- Seals the lid of a small electronics box inside a survey boat against damp and bilge water.
- Box rim: 156 x 116 mm outside, corners of 5 mm. The pocket inside is 150 x 110 mm with corners of 17 mm, so the straight walls are only 3 mm thick.
- Lid: 1.5 mm aluminium, held by four M3 screws at 145 x 105 mm centres and by nothing between them. It is drawn down to 1.4 mm above the rim.
- The screws pass through the seal's plane.
- The lid comes off for service and must seal again.
- 200 a year.

A thin lid held only at its corners can't press a hard seal between the screws. Closed-cell sponge follows the lid's bow and keeps water out of its own body. I take 2 mm sheet, which the 1.4 mm gap squeezes by 30%. Nothing solid stops the lid at that gap, and M3 screws drawn tight would crush the sponge at the corners. So each screw is turned only 1.2 turns (0.6 mm at a pitch of 0.5 mm) after its head meets the lid resting on the sponge, and is kept there by low-strength thread locker, renewed at each service.

The outside matches the box. The window is 148 x 108 mm, so the strip is 4 mm wide and overhangs the 3 mm wall by 1 mm inward. A small shift in fitting then still leaves the wall covered.

At the corners the window's radius is 20 mm, which keeps about 4.5 mm of sponge inside each 3.4 mm screw hole. Only 1.8 mm of this lies on the rim and is squeezed; the rest overhangs the pocket. These are the seal's narrowest places. The whole frame is laser-cut in one piece, without joints, and needs no die.

CAD program (CadQuery, mm):

```python
"""Box gasket."""

import cadquery as cq

BOX = (156, 116, 46)
BOX_R = 5
BOX_WALL = 3
BOX_POCKET_R = 17
BOX_SCREWS = (145, 105)
BOX_SEAL_FREE = 2

BOX_POCKET = (BOX[0] - 2 * BOX_WALL, BOX[1] - 2 * BOX_WALL)
t = BOX_SEAL_FREE

window = (
    cq.Workplane("XY")
    .rect(BOX_POCKET[0] - 2, BOX_POCKET[1] - 2)
    .extrude(t)
    .edges("|Z")
    .fillet(BOX_POCKET_R + 3)
)

result = (
    cq.Workplane("XY")
    .rect(BOX[0], BOX[1])
    .extrude(t)
    .edges("|Z")
    .fillet(BOX_R)
    .faces(">Z")
    .workplane(origin=(0, 0, t))
    .rarray(BOX_SCREWS[0], BOX_SCREWS[1], 2, 2)
    .hole(2 * 1.7)
    .cut(window)
)
```
